Two steel yokes, each 4 mm thick and with a 2.5 mm magnet on its inner face, must be held apart so that a 2.0 mm coil can swing between the magnets. The coil needs at least 0.3 mm on each side.

Two of the parts you are to design do this. Each stands between 3.6 mm holes in the two yokes and lines them up. An M2 screw passes through both yokes and the part into the base. Screw and magnets together press on it with about 150 N.

A rubber sleeve with a 4.6 mm bore, 7.6 mm long, slips over it between the yokes. The coil's fork runs into that sleeve at the end of its swing, with up to 200 N sideways at mid-length.

It must not disturb the magnets' field. Volume is 10 million a year.

Length between the shoulders sets the gap: 2.5 + 2.5 + 2.8 = 7.8 mm, which leaves the coil 0.4 mm on each side. Both shoulders are cut in one chucking, so that length does not depend on re-clamping.

The body is 4.6 mm across to fit the sleeve. A 3.55 mm spigot, 1.5 mm long, enters each yoke with 0.025 mm a side and lines the two up. The spigots' ends are chamfered 0.3 mm to find the holes. The 2.4 mm bore gives the M2 screw some play, so that the spigots do the locating and not the thread.

The shoulder's ring bears on 6.4 mm² of yoke: 150/6.4 = 23 MPa. The side blow gives at most 200 x 7.8/4 = 390 N mm, and over a section modulus of 8.9 mm³ that is 44 MPa. If the yokes hold the ends rigidly, each spigot's root takes 195 N mm over 3.5 mm³, or 56 MPa.

Stainless steel 303 is hardly magnetic, carries both loads easily and turns well from bar.

The model, in OpenSCAD:

```openscad
// Yoke post. Its shoulders set the magnets' gap, and its spigots locate it in both yokes

$fn = 96;

MAGNET_T = 2.5;
MAGNET_GAP = 2.8;
POST_D = 4.6;
POST_BORE = 2.4;
POST_L = 2 * MAGNET_T + MAGNET_GAP;
SPIGOT_D = 3.55;
SPIGOT_L = 1.5;

end = [
    [POST_BORE / 2, -SPIGOT_L],
    [SPIGOT_D / 2 - 0.3, -SPIGOT_L],
    [SPIGOT_D / 2, 0.3 - SPIGOT_L],
    [SPIGOT_D / 2, 0],
    [POST_D / 2, 0]
];

module post() {
    rotate_extrude()
        polygon(concat(
            end,
            [for (i = [len(end) - 1 : -1 : 0]) [end[i][0], POST_L - end[i][1]]]
        ));
}

post();
```
